A bought jet swivel cartridge spins a cutting nozzle in front of a sewer robot. Its smooth case needs a cover that takes the knocks and gives hand and spanner a hold when the cartridge is screwed on or off.

- Cartridge case: 36 mm across, 59 mm long, plain outside. The cover is fixed to it and can be removed.
- A 14 mm shaft leaves the middle of the front face and turns at about 1,000 rpm. Nothing may touch it.
- The spinning nozzle starts 22 mm ahead of the case.
- At the rear the case steps down to 30 mm; the cover goes on from the front.
- The case screws onto the lance by an M14 x 1.5 thread at its rear, and seals 1,000 bar there on a 12 mm copper washer.
- Water, grit and blows from roots and pipe walls. 40 a year.

A turned cup slides over the case from the front. It is 63 mm long: 59 mm for the case and a 4 mm end wall that stops it and shields the front face. A 16 mm hole clears the shaft by 1 mm all round, and 18 mm stay free before the nozzle.

The outside is 49 mm over a 36.1 mm bore. That 6.4 mm wall takes dents before they reach the cartridge, and holds 8 mm long M5 set screws, whose last 2 mm stand in the case, without a head standing out. Aluminium 6061-T6 keeps the weight at the end of the lance low; anodising protects it.

Two flats, 43 mm across and 24 mm long, take an adjustable spanner at the front; 43 mm is no standard size. Ten shallow flutes, 1.7 mm deep and 30 mm long, give a wet glove its grip at the rear. Three set screws sit in the plain band between them, where the wall is full. Large chamfers at both ends slide past roots. Four 5 mm holes pass through the end wall.

The cover must not slip on the case before a spanner has tightened the cartridge. Water at 1,000 bar on the 12 mm washer pushes with up to 11.3 kN, which asks for about 0.2 x 11.3 kN x 14 mm = 32 N m at the M14 thread. One M5 set screw on a plain case, tightened to 2 N m, presses with about 2 kN and holds only 2 x 0.15 x 2 kN x 18 mm = 11 N m. So the plain band has three M5 holes, 120° apart, for dog-point set screws 8 mm long with a 2.5 mm dog, which stand in seats in the case. Each screw carries 0.6 kN. The three seats, 3.6 mm across and 2 mm deep, 25 mm behind the case's front face, are asked of the cartridge's maker, who has yet to agree; without them the cover would still slip.

The part in CadQuery (millimetres):

```python
"""Swivel sleeve. x is its axis and runs to the rear; the front face of the cartridge's case stands at x = -196."""

import cadquery as cq

SLEEVE_X = (-200, -137)
SLEEVE_R = 24.5
SLEEVE_FLAT = (24, 3, 8)  # the spanner flats: length, depth, radius of their corners
CARTRIDGE_D, SLEEVE_SCREW_X = 36, -171

(front, rear), (length, depth, corner), across = SLEEVE_X, SLEEVE_FLAT, SLEEVE_R / 2
bore_r = CARTRIDGE_D / 2 + 0.05

part = (
    cq.Workplane("XY")
    .polyline([
        (front, 8),
        (front, SLEEVE_R - 4),
        (front + 4, SLEEVE_R),
        (rear - 3, SLEEVE_R),
        (rear, SLEEVE_R - 3),
        (rear, bore_r + 0.5),
        (rear - 0.5, bore_r),
        (front + 4, bore_r),
        (front + 4, 8),
    ])
    .close()
    .revolve(360, (0, 0, 0), (1, 0, 0))
)

flutes = (
    cq.Workplane("YZ", origin=(rear, 0, 0))
    .polarArray(SLEEVE_R + 4.8, 0, 360, 10)
    .circle(13 / 2)
    .extrude(-30)
)
part = part.cut(flutes)

for s in (1, -1):
    flat = (
        cq.Workplane("XY", origin=(front, 0, s * (SLEEVE_R - depth)))
        .rect(2 * length, 2 * across)
        .extrude(s * 2 * depth)
        .edges("|Z")
        .fillet(corner)
    )
    part = part.cut(flat)

front_holes = (
    cq.Workplane("YZ", origin=(front, 0, 0))
    .polarArray(13.5, 45, 360, 4)
    .circle(5 / 2)
    .extrude(4)
)
part = part.cut(front_holes)

# M5, for dog-point set screws that stand in seats in the case
screw_hole = cq.Workplane("XY", origin=(SLEEVE_SCREW_X, 0, 0)).circle(5 / 2).extrude(-SLEEVE_R)
for angle in (0, 120, 240):
    part = part.cut(screw_hole.rotate((0, 0, 0), (1, 0, 0), angle))

result = part
```
